Needed: 400 a year of the piece that joins a track's drive wheel to its shaft.

- Datum: a shoulder on the shaft, 20 mm across. From there outward the shaft is 14.98 mm, with a 5 × 5 × 25 mm parallel key centred 14 mm from the shoulder.
- Wheel: plastic, with a centring recess 38.1 mm across. The recess opens 16 mm from the datum and its floor lies at 28 mm.
- Six M4 screws come through the wheel on a 13 mm radius and reach 15 mm past that floor. Each runs in a 6 mm steel sleeve that stands 5 mm out of the floor and carries the torque.
- A fixed bearing housing ends 1 mm inboard of the datum.
- Torque: 28 N m peak, both ways.
- The wheel must not creep along the shaft.
- Spray and grit.

The hub spans from shaft shoulder to recess floor, so it is 28 mm long. At 38 mm across it centres the wheel with 0.1 mm of play. I turn it from 6061-T6 bar: the key presses on its keyway with 28,000 / 7.5 / (2 × 20) = 93 MPa, too much for a plastic wheel but not for this alloy.

Six blind M4 holes take the screws. Their mouths are opened to 6.2 mm, 5 mm deep, so the steel sleeves enter the metal and drive by shear. About 10 mm of thread stays engaged behind them.

The holes stand 30 degrees off the keyway. In line with it, only 0.1 mm of wall would remain between a sleeve's seat and the keyway.

An M4 set screw opposite the keyway stops the hub from creeping. It sits 8 mm from the inner end, in the part that the wheel leaves free. Half-millimetre chamfers lead the shaft in.

The part in build123d (millimetres):

```python
"""Wheel hub."""

import math
from functools import cache
from build123d import *

sin, cos, tan = (lambda a, f=f: f(math.radians(a)) for f in (math.sin, math.cos, math.tan))
KEY_DEPTH = {4: (2.5, 1.8), 5: (3, 2.3)}  # DIN 6885: in the shaft, in the hub
LEAD = 0.5  # lead-in chamfer
WHEEL_WEB = 32
HUB_SCREW_R = 13
HUB_D = 38
HUB_L = 28
HUB_BORE = 15
HUB_SINK, HUB_THREAD = 12, 17  # the hub centres the wheel
LIMITER_L = 25
LIMITER_SEAT = 6.2
LIMITER_SINK = LIMITER_L - WHEEL_WEB + HUB_SINK


def ring(radius, count, start=0):
    return [(radius * cos(start + 360 * k / count), radius * sin(start + 360 * k / count)) for k in range(count)]


def polygon(plane, points):
    with BuildSketch(plane) as outline:
        Polygon(*points, align=None)
    return outline.sketch


def box(x0, y0, x1, y1):
    return [(x0, y0), (x1, y0), (x1, y1), (x0, y1)]


def holes(plane, points, d, depth):
    """Round holes that reach depth to both sides of the plane."""
    with BuildSketch(plane) as circles:
        with Locations(*points):
            Circle(d / 2)
    extrude(circles.sketch, amount=depth, both=True, mode=Mode.SUBTRACT)


def spin(profile, mode=Mode.ADD):
    """Revolves a profile of (diameter, z) about z."""
    revolve(polygon(Plane.XZ, [(d / 2, z) for d, z in profile]), Axis.Z, mode=mode)


def stepped(z, *steps, lead=LEAD):
    """The profile of a shaft from z on, for steps of (diameter, z of its end); all outer corners are chamfered."""
    sizes, profile = [0, *(d for d, _ in steps), 0], [(0, z)]
    for before, after, (d, end) in zip(sizes, sizes[2:], steps):
        first, last = (min(lead, (d - other) / 4) for other in (before, after))
        profile += [(d - 2 * first, z), (d, z + first)] if first > 0 else [(d, z)]
        profile += [(d, end - last), (d - 2 * last, end)] if last > 0 else [(d, end)]
        z = end
    return [*profile, (0, z)]


def bore(z, *steps, lead=LEAD):
    """Cuts a stepped bore right through, with a chamfer at both mouths."""
    profile = [(0, z), (steps[0][0] + 2 * lead, z)]
    for k, (d, end) in enumerate(steps):
        profile += [(d, z + lead * (k == 0)), (d, end - lead * (k == len(steps) - 1))]
        z = end
    spin([*profile, (steps[-1][0] + 2 * lead, z), (0, z)], Mode.SUBTRACT)


@cache
def blind_thread(d, depth):
    """What drill and tap take out, from z = 0 down."""
    core = {4: 3.3}[d]
    with BuildPart() as hole:
        spin([(0, 0), (d, 0), (d, -depth), (core, -depth), (core, -depth - 3), (0, -depth - 4)])
    return hole.part


def drill(hole, *places):
    with Locations(*places):
        add(hole, mode=Mode.SUBTRACT)


def keyway(d, width, z0, z1):
    extrude(polygon(Plane.XY.offset(z0), box(0, -width / 2, d / 2 + KEY_DEPTH[width][1], width / 2)), amount=z1 - z0, mode=Mode.SUBTRACT)


HUB_SET_SCREW = (HUB_L - HUB_SINK) / 2


@cache
def make_wheel_hub():
    with BuildPart() as hub:
        spin(stepped(0, (HUB_D, HUB_L)))
        bore(0, (HUB_BORE, HUB_L))
        keyway(HUB_BORE, 5, 0, HUB_L)
        drill(blind_thread(4, HUB_THREAD), *[(*at, HUB_L) for at in ring(HUB_SCREW_R, 6, 30)])
        holes(Plane.XY.offset(HUB_L), ring(HUB_SCREW_R, 6, 30), LIMITER_SEAT, LIMITER_SINK)
        holes(Plane.YZ.offset(-HUB_D / 2), [(0, HUB_SET_SCREW)], 4, HUB_D / 2)  # M4 set screw
    return hub.part


result = make_wheel_hub()
```
